A solar tracker carries tubular radiometers on bars, and we need the removable half that holds the middle one. Two bars, 144 mm apart, support each instrument.

Datum: the instrument's axis. The tube is 38.1 mm across and must not be dented. The fixed bar is 10 mm thick, has a matching half-round seat, and ends 0.3 mm below the axis. It has M4 threads, 11 deep, 23.5 mm either side of the axis. Along the bar, the neighbouring clamps begin 39.6 mm from the axis on both sides.

An instrument weighs up to 2.5 kg and tilts to any angle; it must neither slide nor turn. It is exchanged outdoors with a hand key. 100 a year.

The clamp must pull the tube into the fixed seat before the two halves meet. I stop it 0.3 mm above the axis, so a 0.6 mm gap stays open and the screws always grip. The bore's radius is 0.05 mm larger than the tube's and shifted by the same amount; the tube slips past the lips and still lies on the floor of the seat.

It is 6061-T6, 10 mm thick like the bar, and 78 mm long, which leaves 0.6 mm to each neighbour. The M4 heads sit in counterbores 12 mm deep, so 20 mm screws reach 10 mm past the axis and a key drops straight in.

The crown over the tube is only 2.95 mm thick. Holding 25 N takes little force, so the screws are tightened gently.

Pieces are profiled from flat bar, faced to thickness and drilled on edge.

The model, in OpenSCAD:

```openscad
// Middle clamp.

$fn = 96;

CLEAR = 4.5;        // M4
COUNTERBORE = 7.5;  // M4
SEAT_D = 38.1;
SPLIT = 0.6;
SEAT_EASE = 0.05;  // a seat's radius is this much larger, so that the tube passes its lips and lies on its floor
BAR_T = 10;
CLAMP_H = 22;
MIDDLE_L = 78;
CLAMP_SCREW = 23.5;
CLAMP_SEAT = 10;
eps = 0.01;

start = -MIDDLE_L / 2;
end = MIDDLE_L / 2;

module bored(d, depth) {
    translate([0, 0, -depth])
        cylinder(d = d, h = depth + eps);
}

module counterbored(through, depth) {
    bored(CLEAR, through);
    bored(COUNTERBORE, depth);
}

difference() {
    linear_extrude(height = BAR_T, center = true)
        difference() {
            translate([SPLIT / 2, start])
                square([CLAMP_H - SPLIT / 2, end - start]);
            translate([-SEAT_EASE, 0])
                circle(r = SEAT_D / 2 + SEAT_EASE, $fn = 192);
        }
    for (y = [-CLAMP_SCREW, CLAMP_SCREW])
        translate([CLAMP_H, y, 0])
            rotate([0, 90, 0])
                counterbored(CLAMP_H, CLAMP_H - CLAMP_SEAT);
}
```
